This part hangs a sealed electronics tub inside a round boat hull. Datum: the hull's axis, x and y level.

Four M8 rods stand at 205 mm on the x and y axes. Tubes of 12 mm outside diameter on them clamp the part from above and below. The tub, centred at (-12, 4), is 232 × 180 mm with 22 mm corners just under its flange, and drops in from above. The flange is 268 × 216 mm.

Ten pressed-in M4 standoffs need 7.1 mm holes. From the tub's centre they lie at x = -90, 0 and 90 with y = ±101, and at x = ±127 with y = ±45.

Keep inside the hull's 220 mm radius. Four probes with 16 mm caps pass at x = 137, y = ±26 and ±60. The loaded tub weighs 3 kg. Spray reaches everything. Yearly need: 20.

A flat frame with four arms does the whole job, so it is laser-cut from 2.5 mm 5052 aluminium, which takes pressed-in standoffs, and anodised against spray.

The opening follows the tub with 1.5 mm of play all round. The rim is 17.5 mm wide, which supports the flange and leaves at least 4.4 mm of metal beside each standoff hole. Its edge at x = 123 stays 6 mm from the probe caps, and the +x arm passes between the two middle probes.

The arms are 22 mm wide, with 9 mm rod holes, and end at 216 mm, inside the hull. The longest spans about 100 mm from rim to rod. A quarter of the tub's weight gives 7.5 × 100 / 22.9 = 33 MPa, well below the alloy's yield. Fillets of 6 mm ease the corners where arms and rim meet.

CAD program (FreeCAD, mm):

```python
"""Shelf. A frame under the tub's flange, with an arm to each inner tie rod; its origin lies on the hull's axis."""

import FreeCAD as App
import Part
from FreeCAD import Vector

M8_HOLE = 9
SHELF_T = 2.5
INNER_ROD_R = 205
TUB_AT = Vector(-12, 4, 0)
TUB_L = 232
TUB_W = 180
TUB_CORNER = 22
FLANGE = 18
SHELF_PLAY, SHELF_RIM, SHELF_ARM, SHELF_FILLET = 1.5, 19, 22, 6
CLINCH_D = 7.1
SCREW_INSET, SCREW_X, SCREW_Y = 7, (-90, 0, 90), (-45, 45)
FLANGE_L, FLANGE_W = TUB_L + 2 * FLANGE, TUB_W + 2 * FLANGE


def turned(points, angle):
    return [App.Rotation(Vector(0, 0, 1), angle).multVec(Vector(*p)) for p in points]


def all_round(points):
    return [p for k in range(4) for p in turned(points, 90 * k)]


ROD_HOLES = all_round([(INNER_ROD_R, 0, 0)])
LID_SCREWS = [(x, s * (FLANGE_W / 2 - SCREW_INSET)) for s in (-1, 1) for x in SCREW_X] + [(s * (FLANGE_L / 2 - SCREW_INSET), y) for s in (-1, 1) for y in SCREW_Y]


def upright_edges(shape):
    return [e for e in shape.Edges if e.BoundBox.ZLength > SHELF_T / 2]


def round_the_tub(grow):
    length, width = TUB_L + 2 * grow, TUB_W + 2 * grow
    block = Part.makeBox(length, width, SHELF_T, TUB_AT - Vector(length / 2, width / 2, 0))
    return block.makeFillet(TUB_CORNER + grow, upright_edges(block))


outside, opening = round_the_tub(SHELF_RIM), round_the_tub(SHELF_PLAY)

arm_l = 2 * INNER_ROD_R + SHELF_ARM
arm = Part.makeBox(arm_l, SHELF_ARM, SHELF_T, Vector(-arm_l / 2, -SHELF_ARM / 2, 0))
arms = [arm.rotated(Vector(0, 0, 0), Vector(0, 0, 1), angle) for angle in (0, 90)]
shelf = outside.multiFuse(arms).removeSplitter()

corners = [e for e in upright_edges(shelf) if min(abs(e.CenterOfMass.x), abs(e.CenterOfMass.y)) < SHELF_ARM]
shelf = shelf.makeFillet(SHELF_FILLET, corners)

holes = [Part.makeCylinder(CLINCH_D / 2, SHELF_T, TUB_AT + Vector(x, y, 0)) for x, y in LID_SCREWS]
holes += [Part.makeCylinder(M8_HOLE / 2, SHELF_T, p) for p in ROD_HOLES]
shelf = shelf.cut(opening).cut(Part.makeCompound(holes))

result = shelf
Part.show(result)
```
